This part closes the frame of a small quadcopter from below: four separate arms are clamped between it and a plate above. Measured from the craft's centre:
- The arm roots are 28 mm wide and lie on the two diagonals. They start 7 mm out, and the upper plate covers them to 68 mm.
- M3 screws come up from below at 42 and 58 mm on each diagonal, at the corners of a 30.5 mm square, and at (±15.25, ±32).
- A square pilot, 9.9 mm wide with 2 mm corner radii and turned by 45 degrees, enters 1.5 mm at the centre.
- Each arm is lifted by up to 25 N at 196 mm.
- Sling loops 20 mm wide hang past on both sides, at x = ±49 to ±56 and centred on y = 0. They must hang free.
- It should be light. Carbon laminate can't be had.
- 500 a year.

The arms need support along the diagonals and the slings need open sides, so the plate is a plain X. Each lobe is 30 mm wide, 1 mm more than the arm on either side, and ends at 68 mm like the plate above.

When a motor lifts, the arm pivots on the upper plate's edge and its root presses down here with 25 × 128 / 61 = 52 N. The nearest screw is 14.6 mm further out. Across the arm's width, less the screw hole, 2 mm sheet sees about 46 MPa. 6061-T6 yields near 275 MPa, so in flight a stronger alloy gains nothing.

The X is routed from sheet, and every inside corner suits a 3 mm cutter. The four inner corners, where the lobes meet, have an 8 mm radius to spread the stress. Sixteen plain 3.2 mm holes pass the screws, and a 10 mm square opening takes the pilot with 0.1 mm of play. The plate weighs about 38 g.

The part in OpenSCAD (millimetres):

```openscad
// Lower plate. A plain X under the arms' roots.

$fn = 96;
eps = 0.01;

PLATE_T = 2;
M3_HOLE = 3.2;
ARM_ANGLES = [45, 135, 225, 315];
ARM_BOLTS = [42, 58];
LOBE_W = 30;
LOBE_END = 68;
BRACE_X = 56;
WINDOW_APEX_R = 8;
CORNER_R = 3;
PILOT_W = 10;
PILOT_R = 2;
STACK = 30.5;  // the 30.5 mm square M3 pattern of flight stacks
POST_X = STACK / 2;
POST_Y = 32;

function polar(radius, angle) = radius * [cos(angle), sin(angle)];

STACK_POINTS = [for (x = [1, -1], y = [1, -1]) [x * STACK / 2, y * STACK / 2]];
BOLT_POINTS = [for (a = ARM_ANGLES, r = ARM_BOLTS) polar(r, a)];
MIDDLE_POSTS = [for (x = [1, -1], y = [1, -1]) [x * POST_X, y * POST_Y]];
// where a lobe's end and its sides cross the axes
LOBE_REACH = LOBE_END * sqrt(2);
LOBE_APEX = LOBE_W / sqrt(2);
LOBE_TIP = [[BRACE_X, LOBE_REACH - BRACE_X], [(LOBE_REACH - LOBE_APEX) / 2, (LOBE_REACH + LOBE_APEX) / 2]];

lobe = concat([[BRACE_X, BRACE_X - LOBE_APEX]], LOBE_TIP);
half = concat(
    [[0, -LOBE_APEX]],
    [for (i = [len(lobe) - 1 : -1 : 0]) [lobe[i].x, -lobe[i].y]],
    [[LOBE_APEX, 0]],
    lobe
);

module outline() {
    difference() {
        offset(r = CORNER_R) offset(delta = -CORNER_R)
            offset(r = -WINDOW_APEX_R) offset(delta = WINDOW_APEX_R)
                polygon(concat(half, [for (p = half) -p]));
        rotate(45)
            offset(r = PILOT_R)
                square(PILOT_W - 2 * PILOT_R, center = true);
    }
}

difference() {
    linear_extrude(PLATE_T) outline();
    for (p = concat(STACK_POINTS, BOLT_POINTS, MIDDLE_POSTS))
        translate([p.x, p.y, -eps])
            cylinder(d = M3_HOLE, h = PLATE_T + 2 * eps);
}
```
